Design the rib that ties a robot stand's floor plate to its lower tube frame. Each stand has four, so we need 1600 a year.

Measure from the line where the tube's outer face meets the floor plate. The tube is 120 mm high with 8 mm corner radii, and a weld runs along its foot. The plate reaches 65 mm out from the tube. Anchors pull on it 38 mm out, at the middle of the side and 255 mm either way. The ribs stand 100 mm either side of the middle.

When the arm tips the stand, a row of anchors pulls 2.5 kN, shared by the two ribs on that side. People walk past and hoses trail here. The stand is painted as a whole.

The pull is 2.5 kN at 38 mm, or 95 N m for two ribs and 48 N m for each. An 8 mm plate of S235 that meets the tube over 95 mm of height sees 48,000 / (8 × 95² / 6) = 4 MPa, so the rib is there for stiffness more than strength.

It is laser cut, since the outline is all there is to make. It reaches 55 mm out, past the anchor line, and stops 10 mm short of the plate's edge to leave room for the weld round its end. It is 105 mm high, which keeps its top on the flat of the tube, below the corner radius.

The inner corner is cut off by 10 × 10 mm, so the rib clears the weld along the tube's foot. A 47 mm radius takes away the upper outer corner, where a shin or a hose would catch.

The part in OpenSCAD (millimetres):

```openscad
// Gusset.

$fn = 192;

GUSSET_OUT = 55;
GUSSET_HIGH = 105;
GUSSET_T = 8;

function arc(centre, r, from, to, steps = $fn / 4) =
    [for (i = [0 : steps])
        let (a = from + (to - from) * i / steps)
        centre + r * [cos(a), sin(a)]];

module gusset() {
    r = GUSSET_OUT - 8;
    polygon(concat(
        [[10, 0], [GUSSET_OUT, 0]],
        arc([GUSSET_OUT - r, GUSSET_HIGH - r], r, 0, 90),
        [[0, GUSSET_HIGH], [0, 10]]
    ));
}

linear_extrude(GUSSET_T)
    gusset();
```
